Two arms join a sweeper's hood frame to its hinges. Measure forward from the hinge axis along the frame's rim, and up square to it.

The hinge pin is 8 mm and sits in a fixed cheek; the arm swings 49° just outside that cheek. A gas spring of 300 N pushes on an M6 shoulder screw, 255 mm forward and level with the axis.

The hood frame is welded aluminium. Its cross bar, 12.7 mm high, has its rear face 365 mm forward and its top 9 mm up. Its rear rim has a ledge, 43 to 61 mm forward, with the underside 9 mm up. Behind the ledge a skirt hangs down to 4 mm below the axis, and the arm must get past it.

With the hood shut, a fixed M6 nut lies 68 mm forward and 32 mm below the axis. The hood weighs about 6 kg. Make 200 a year.

The arm has to weld to an aluminium frame, so it is 6061-T6, laser-cut from 6.35 mm plate, with its holes drilled in a jig. Its front end butts against the cross bar and its upper edge lies under the ledge, which gives two welds 300 mm apart.

Behind the ledge the upper edge steps down and passes 2 mm under the skirt. The lower edge stays about 4 mm above the fixed nut. That leaves a neck 16 mm deep. If the whole 300 N stood square to it, 45 mm from the hinge, the stress would be 13,500 / 271 = 50 MPa, which the softened metal beside a weld still bears.

The hinge eye has a radius of 11 mm round an 8.2 mm hole. The gas spring's screw has an M6 thread in the arm itself, where the arm is 27 mm deep.

CAD program (FreeCAD, mm):

```python
"""Hinge arm. Runs from the frame's cross bar (BOW) under the skirt of its rim (EDGING) to the hinge.
x runs rearward along the rim, y up from the skirt's lower edge; the hinge axis is at x = 1418, y = 4."""

import FreeCAD as App
import Part
from FreeCAD import Vector

EDGING_H, EDGING_T = 16, 3
THICK = 6.35
HINGE_S = 1418
HINGE_H = 4
BOW_S = 1040
BOW_W = 25.4
GAS_ARM = 255

ledge, skirt = EDGING_H - EDGING_T, HINGE_S - 45
points = [(BOW_S + BOW_W / 2, 0), (HINGE_S - GAS_ARM, -14), (HINGE_S - 75, -18), (HINGE_S - 14, -18), (HINGE_S + 7, -3),
          (HINGE_S - 9, 6), (HINGE_S - 17, -2), (skirt, -2), (skirt - 3, ledge), (BOW_S + BOW_W / 2, ledge)]
outline = Part.makePolygon([Vector(x, y, 0) for x, y in [*points, points[0]]])
arm = Part.Face(outline).extrude(Vector(0, 0, THICK))

hinge = Vector(HINGE_S, HINGE_H, 0)
eye = Part.makeCylinder(11, THICK, hinge)
eye.rotate(hinge, Vector(0, 0, 1), 225)  # puts the seam inside the arm
arm = arm.fuse(eye).removeSplitter()

arm = arm.cut(Part.makeCylinder(4.1, THICK + 2, hinge - Vector(0, 0, 1)))
arm = arm.cut(Part.makeCylinder(3, THICK + 2, Vector(HINGE_S - GAS_ARM, HINGE_H, -1)))  # M6

result = arm
Part.show(result)
```
